- The rising plate of a robot's shelf lift, stroke 60 mm. It carries a slewing ring and the ring's drive.
- Datum: lift axis at floor level, platform down; x rearward, z up.
- Ball nuts: radius 120 at 180 and ±45 degrees. Body 40, up to z = 197, on a 25 mm screw that runs on through the plate; flange 62 with its face at z = 182 under a 1.5 washer; six M5 on a 51 circle for 6 × 25 shoulder screws. Nuts must float 0.5 sideways.
- Columns: 30 mm at (165, 175) and (-165, -175). Bushes 38 across, 30 long with a 4 mm flange, which seats from below at z = 116. Stop washers, 44 across, must land at z = 168.
- Ring: pilot 332, seat z = 214, twelve M8 on a 302 circle.
- Gearbox from below at x = 231: pilot 60, seat z = 202, four M6 on a 90 circle.
- A camera funnel, 152 across, passes the middle. Three M4 on a 228 circle hold it, the first toward +x.
- Also on the plate: a gear guard on five M4 at (±195, ±92) and (280, 0), a 10 mm lift flag pressed in at (-160, 0), an M12 home switch at (189, 116), and four 6.6 mm tooling holes at (±100, ±195).
- Wheel motors reach z = 171 near x = 0.
- Loads: 14 kN on the front nut, 2 kN pull on the others, 480 N m about z.
- 2,000 a year.

The ring's bolts stand only 31 mm outside the screws, so the load crosses a short distance. A 12 mm plate with 16 mm ribs below does it in A356. The ribs end at z = 184, 13 mm above the motors. At 2,000 a year a permanent die pays and gives closer walls than sand.

The nuts must not take side load. Their bodies sit in 41 mm bores and the 6 mm shoulders in 7 mm holes, which gives the 0.5 mm of float.

Side load and torque go to the columns. They stand 481 mm apart, so 480 N m is 1 kN on each. Their bosses hang down to z = 116, and gussets stiffen them. Above the bushes a 48 mm bore leaves a ledge at z = 168 for the stop washers.

Twelve small bosses give the ring's M8 screws 18 mm of thread without thickening the plate. The centre is open, 160 across, for the camera funnel.

The model, in CadQuery:

```python
"""Lift platform."""

import math
import cadquery as cq

WELL_SCREW_R = 114
LEAD_IN = 0.6
PIN_PRESS = 0.03
SCREW_R = 120
SCREW_ANGLES = {"front": 180, "left": -45, "right": 45}
NUT_Z0 = 112
NUT_SEAT_Z = 182
NUT_D = 40
NUT_PCD = 51
NUT_Z1 = NUT_Z0 + 85
NUT_FLOAT = 0.5
NUT_END_PLAY = 0.1
SLIDE_WASHER_T = 1.5
SHOULDER_D = 6
SHOULDER_L = 25
COLUMN_X = 165
COLUMN_Y = 175
GUIDE_BORE_D = 38
GUIDE_ROOM_D = 48
GUIDE_Z0 = 116
GUIDE_Z1 = 168
GUIDE_BOSS_D, GUSSET_R = 56, 86
PLATFORM_Z0, PLATFORM_Z1, PLATFORM_RIB_Z, RING_Z, TURN_SEAT_Z = 204, 216, 184, 214, 202
RING_BOSS_D, RING_BOSS_Z = 20, RING_Z - 18
NUT_BOSS_Z, NUT_HEAD_Z, TURN_HEAD_Z = NUT_SEAT_Z + SLIDE_WASHER_T, NUT_SEAT_Z + SHOULDER_L - NUT_END_PLAY, TURN_SEAT_Z + 8
MODULE = 3
RING_TEETH = 132
PINION_TEETH = 22
RING_RACE_R = 166
RING_INNER_BOLT_R = 151
PINION_X = MODULE * (RING_TEETH + PINION_TEETH) / 2
HOME_AT = (189, 116)
FLAG_X = -160
FLAG_D = 10
TURN_BOX_PILOT_D = 60
TURN_BOX_PCD = 90


def polar(r, angle):
    return (r * math.cos(math.radians(angle)), r * math.sin(math.radians(angle)))


def corners(x, y):
    return [(x, y), (-x, y), (-x, -y), (x, -y)]


def circle_of(r, count, start=0, about=(0, 0)):
    return [(about[0] + p[0], about[1] + p[1]) for p in (polar(r, start + 360 * k / count) for k in range(count))]


def rounded(points, z):
    """A closed outline at z through (x, y) corners; the third number rounds that corner."""
    path = cq.Workplane("XY", origin=(0, 0, z))
    for k, (x, y, radius) in enumerate(points):
        corner = cq.Vector(x, y, 0)
        before = (cq.Vector(*points[k - 1][:2], 0) - corner).normalized()
        after = (cq.Vector(*points[(k + 1) % len(points)][:2], 0) - corner).normalized()
        half = before.getAngle(after) / 2
        start = corner + before * (radius / math.tan(half))
        middle = corner + (before + after).normalized() * (radius / math.sin(half) - radius)
        end = corner + after * (radius / math.tan(half))
        path = path.lineTo(start.x, start.y) if k else path.moveTo(start.x, start.y)
        path = path.threePointArc((middle.x, middle.y), (end.x, end.y))
    return path.close()


def turned(profile):
    """A body of revolution about z through (radius, z) corners."""
    return cq.Workplane("XZ").polyline(profile).close().revolve(360, (0, 0, 0), (0, 1, 0))


def rods(places, d, z0, z1):
    """Cylinders at these places, for holes and plain bosses."""
    return cq.Workplane("XY", origin=(0, 0, z0)).pushPoints(places).circle(d / 2).extrude(z1 - z0)


def cones(places, d, z0, z1, draft=2):
    """Drafted bosses that stand on z0 and are d across at z1."""
    foot = d / 2 + abs(z1 - z0) * math.tan(math.radians(draft))
    cone = cq.Solid.makeCone(foot, d / 2, abs(z1 - z0), cq.Vector(0, 0, z0), cq.Vector(0, 0, z1 - z0))
    return cq.Workplane("XY").pushPoints(places).eachpoint(cone)


def seats(places, d, mouth, floor):
    """Bores that fit something, with a lead-in chamfer at the mouth."""
    way = math.copysign(1, floor - mouth)
    bore = turned([(0, mouth - way), (d / 2 + LEAD_IN, mouth - way), (d / 2 + LEAD_IN, mouth), (d / 2, mouth + way * LEAD_IN), (d / 2, floor), (0, floor)])
    return cq.Workplane("XY").pushPoints(places).eachpoint(bore.val())


WELL_BOLTS = circle_of(WELL_SCREW_R, 3)


def turned_by(points, angle, about):
    c, s = math.cos(math.radians(angle)), math.sin(math.radians(angle))
    return [(about[0] + x * c - y * s, about[1] + x * s + y * c) for x, y in points]


COLUMNS = corners(COLUMN_X, COLUMN_Y)[::2]
LIFT_SCREWS = [polar(SCREW_R, a) for a in SCREW_ANGLES.values()]


def rib(a, b, width, z0, z1, draft=2):
    """A round-ended drafted bar from a to b, this wide at z0."""
    dx, dy = b[0] - a[0], b[1] - a[1]
    return (
        cq.Workplane("XY", origin=((a[0] + b[0]) / 2, (a[1] + b[1]) / 2, z0))
        .slot2D(math.hypot(dx, dy) + width, width, math.degrees(math.atan2(dy, dx)))
        .extrude(z1 - z0, taper=draft)
    )


NUT_HOLES = [polar(NUT_PCD / 2, a) for a in (45, 90, 135, 225, 270, 315)]
NUT_BOLTS = [p for at, angle in zip(LIFT_SCREWS, SCREW_ANGLES.values()) for p in turned_by(NUT_HOLES, angle, at)]
PLATFORM_TOOLING_HOLES = corners(100, 195)
RING_BOLTS = circle_of(RING_INNER_BOLT_R, 12, 15)
TURN_BOX_BOLTS = circle_of(TURN_BOX_PCD / 2, 4, 45, (PINION_X, 0))
PLATFORM_BOSSES = [(COLUMNS, GUIDE_BOSS_D, GUIDE_Z0), (LIFT_SCREWS, 66, NUT_BOSS_Z), ([(PINION_X, 0)], 110, TURN_SEAT_Z)]
PLATFORM_HOLE_D, GUARD_BOLTS = 160, [*corners(195, 92), (PINION_X + 49, 0)]
NUT_ROOM_D, SHOULDER_HOLE_D = NUT_D + 2 * NUT_FLOAT, SHOULDER_D + 2 * NUT_FLOAT


def platform_casting():
    x, y = COLUMN_X + 34, COLUMN_Y + 34
    outline = [(x, y, 33), (-x, y, 33), (-x, -y, 33), (x, -y, 33), (x, -84, 20), (PINION_X + 59, -44, 45), (PINION_X + 59, 44, 45), (x, 84, 20)]
    casting = rounded(outline, PLATFORM_Z1).extrude(PLATFORM_Z0 - PLATFORM_Z1, taper=2)
    for places, d, end in PLATFORM_BOSSES:
        casting = casting.union(cones(places, d, PLATFORM_Z0 + 1, end))
    casting = casting.union(cones(RING_BOLTS, RING_BOSS_D, PLATFORM_Z0 + 1, RING_BOSS_Z))
    # The ribs deepen into gussets at the two guide bosses
    gusset = turned([(0, GUIDE_Z0 + 6), (GUIDE_BOSS_D / 2 - 2, GUIDE_Z0 + 6), (GUSSET_R, PLATFORM_RIB_Z + 1), (0, PLATFORM_RIB_Z + 1)])
    depth = cq.Workplane("XY", origin=(0, 0, PLATFORM_RIB_Z)).box(1200, 1000, PLATFORM_Z1 - PLATFORM_RIB_Z, centered=(True, True, False))
    for column in COLUMNS:
        depth = depth.union(gusset.translate((*column, 0)))
    for side in (-1, 1):
        for a, b in (((-SCREW_R - 6, 20), (-COLUMN_X, COLUMN_Y)), (LIFT_SCREWS[2], (COLUMN_X, COLUMN_Y - 6)), ((6 - COLUMN_X, COLUMN_Y - 3), (COLUMN_X - 6, COLUMN_Y - 3))):
            casting = casting.union(rib((a[0], side * a[1]), (b[0], side * b[1]), 16, PLATFORM_Z0 + 1, GUIDE_Z0).intersect(depth))
    return casting.cut(cones([(0, 0)], PLATFORM_HOLE_D, PLATFORM_Z0 - 1, PLATFORM_Z1 + 1))


platform = (
    platform_casting()
    .cut(rods([(0, 0)], 2 * RING_RACE_R, RING_Z, 220))  # the slewing ring's pilot
    .cut(seats(COLUMNS, GUIDE_BORE_D, GUIDE_Z0, 220))
    .cut(rods(LIFT_SCREWS, 28, 160, 220))
    .cut(seats([(PINION_X, 0)], TURN_BOX_PILOT_D, TURN_SEAT_Z, 220))
    .cut(rods(COLUMNS, GUIDE_ROOM_D, GUIDE_Z1, 220))
    .cut(rods([(FLAG_X, 0)], FLAG_D - PIN_PRESS, 200, 220))
    .cut(seats(LIFT_SCREWS, NUT_ROOM_D, NUT_BOSS_Z, NUT_Z1 + 1))
    .cut(rods(NUT_BOLTS, SHOULDER_HOLE_D, 160, 220))
    .cut(rods(TURN_BOX_BOLTS + PLATFORM_TOOLING_HOLES, 6.6, 160, 220))
    .cut(rods(NUT_BOLTS, 11, NUT_HEAD_Z, 220))
    .cut(rods(TURN_BOX_BOLTS, 11, TURN_HEAD_Z, 220))
    .cut(rods(RING_BOLTS, 8, RING_BOSS_Z - 3, 220))
    .cut(rods(WELL_BOLTS + GUARD_BOLTS, 4, 200, 220))
    .cut(rods([HOME_AT], 12.5, 200, 220))
)

result = platform
```
